- Guides a hand-turned tuning shaft through the front of a laboratory RF generator.
- Datum: the panel's front face, on the shaft axis.
- Panel: two sheets, 4.56 mm together, with a 10.3 mm hole. A 2 mm thick M10 × 0.75 nut goes on behind.
- Shaft: stainless steel, 5.95 mm, running dry. It enters from behind while the panel is pushed on, out of the fitter's sight.
- A 7.94 mm shoulder on the shaft lies 10.3 mm behind the datum. When someone pulls the knob, the bush must stop that shoulder.
- Knob: hollow at the back, 27.6 mm across inside, with its core 4.5 mm in front of the datum.
- Turned now and then by hand, with at most 0.2 N m.
- Room air, 15 to 40 C.
- Two per unit, 600 a year.

This bush is both a bearing and an end stop. Free-cutting brass suits it: it runs dry against stainless steel at hand speed and turns quickly from bar.

- **Head:** the bar is a 14.29 mm hexagon, left as it is for the spanner. At 2 mm high it clears the knob's core by 2.5 mm, and its 16.5 mm corners fit inside the hollow.
- **Thread:** M10 × 0.75, 10 mm long. Panel and nut use 6.56 mm of it. The rest brings the rear face to 0.3 mm from the shaft's shoulder.
- **Bore:** 6.1 mm, giving 0.15 mm of play on the shaft.
- **Rear mouth:** a 60° countersink opens the bore to 7.5 mm, so it catches a shaft that arrives up to 0.7 mm off centre. It stays smaller than the 7.94 mm shoulder, which would otherwise enter the mouth instead of stopping on the face.
- **Rear edge:** a 0.5 mm chamfer starts the nut.

The part in OpenSCAD (millimetres):

```openscad
// Panel bush.

$fn = 96;

BUSH_THREAD = 10;
BUSH_L = 10;
BUSH_HEAD = 2;
BUSH_AF = 14.287;
BUSH_BORE = 6.1;
BUSH_MOUTH = 7.5;
BUSH_CHAMFER = 0.5;
MOUTH_ANGLE = 60;
eps = 0.01;

module head() {
    cylinder(r = BUSH_AF / 2 / cos(30), h = BUSH_HEAD, $fn = 6);
}

module shank() {
    r = BUSH_THREAD / 2;
    rotate_extrude()
        polygon([
            [0, -BUSH_L],
            [r - BUSH_CHAMFER, -BUSH_L],
            [r, -BUSH_L + BUSH_CHAMFER],
            [r, eps],
            [0, eps]
        ]);
}

module countersunk_bore() {
    slope = tan(MOUTH_ANGLE / 2);
    translate([0, 0, -BUSH_L - eps]) {
        cylinder(d = BUSH_BORE, h = BUSH_L + BUSH_HEAD + 2 * eps);
        cylinder(r1 = BUSH_MOUTH / 2 + eps * slope, r2 = 0,
                 h = BUSH_MOUTH / 2 / slope + eps);
    }
}

difference() {
    union() {
        head();
        shank();
    }
    countersunk_bore();
}
```
